Design the wheel of a 30:1 worm drive that turns a lead screw in a desk leg. It should run quietly, greased once for life, at 150 rpm for a minute or two at a time.

Datum: the floor under the gearbox, on the screw's axis.
- Worm: steel, one start, right-hand, pitch diameter 16, normal module 1.25, 20° pressure angle, lead angle 4.48°. Its axis is 26.8 from the screw's, at z = 20. It is already in place when the wheel goes in from above.
- Screw: a 6 mm square from z = 11 up, with a shoulder under it.
- A brake drum sits on the wheel at z = 26.
- The case's inner floor is at z = 9.5, with an 18 mm hole round the screw.

Torque: 1.7 N m in normal lifting, 2.9 N m when the motor's current limit cuts in. 6,000 a year.

Acetal runs quietly on a steel worm and needs little grease. The ratio and module give 30 teeth on a pitch diameter of 37.6, 40.1 over the tips.

At the current limit a tooth takes 2,900 / 18.8 = 154 N. Spread over the 12 mm width that is 154 / (12 × 1.25 × 0.36) = 29 MPa at the root. The worm really touches near the middle, so the peak is higher and must be tested.

The teeth are plain helical, not hollowed round the worm. That costs contact area, but the wheel can be lowered past the worm with a slow turn. Backlash is 0.15.

A 13 mm hub reaches 3 below the rim to stand on the shoulder at z = 11. The 6.1 square socket goes right through.

The body is solid, some 14 mm from socket to tooth root. That would sink and warp in a mould, so it is turned from bar, broached and hobbed.

CAD program (FreeCAD, mm):

```python
"""Worm wheel."""

import FreeCAD as App
import Part
from FreeCAD import Vector
from math import acos, asin, cos, degrees, pi, radians, sin, tan

SQUARE = 6
SQUARE_Z = 11
MODULE = 1.25
TEETH = 30
WORM_PD = 16
BACKLASH = 0.15
WHEEL_W = 12
HELIX = degrees(asin(MODULE / WORM_PD))
WHEEL_PD = MODULE * TEETH / cos(radians(HELIX))
WORM_Z = 20
HUB_D, SOCKET = 13, SQUARE + 0.1
WHEEL_TOP = WORM_Z + WHEEL_W / 2
CASE_TOP = 36

pitch_r, pressure = WHEEL_PD / 2, radians(20)
base_r, root_r, tip_r = pitch_r * cos(pressure), pitch_r - 1.25 * MODULE, pitch_r + MODULE
twist = degrees(WHEEL_W * tan(radians(HELIX)) / pitch_r)


def flank(r, tooth, side):
    roll = acos(min(1, base_r / r))
    half = (pi * MODULE - 2 * BACKLASH) / (4 * pitch_r) + tan(pressure) - pressure - tan(roll) + roll
    a = 2 * pi * tooth / TEETH + side * half - radians(twist / 2)
    return Vector(r * cos(a), r * sin(a), WHEEL_TOP - WHEEL_W)


teeth = []
for k in range(TEETH):
    teeth += [
        Part.Arc(flank(root_r, k, -1), flank(pitch_r, k, -1), flank(tip_r, k, -1)).toShape(),
        Part.makeLine(flank(tip_r, k, -1), flank(tip_r, k, 1)),
        Part.Arc(flank(tip_r, k, 1), flank(pitch_r, k, 1), flank(root_r, k, 1)).toShape(),
        Part.makeLine(flank(root_r, k, 1), flank(root_r, (k + 1) % TEETH, -1)),
    ]

bottom = Vector(0, 0, WHEEL_TOP - WHEEL_W)
spine = Part.Wire([Part.makeLine(bottom, Vector(0, 0, WHEEL_TOP))])
helix = Part.makeHelix(360 / twist * WHEEL_W, WHEEL_W, 1)
helix.translate(bottom)

sweep = Part.BRepOffsetAPI.MakePipeShell(spine)
sweep.setAuxiliarySpine(Part.Wire(helix.Edges), True, 0)
sweep.add(Part.Wire(teeth))
sweep.build()
sweep.makeSolid()
rim = sweep.shape()

hub = Part.makeCylinder(HUB_D / 2, WORM_Z - SQUARE_Z, Vector(0, 0, SQUARE_Z))
socket = Part.makeBox(SOCKET, SOCKET, CASE_TOP, Vector(-SOCKET / 2, -SOCKET / 2, 0))

result = rim.fuse(hub).cut(socket)
Part.show(result)
```
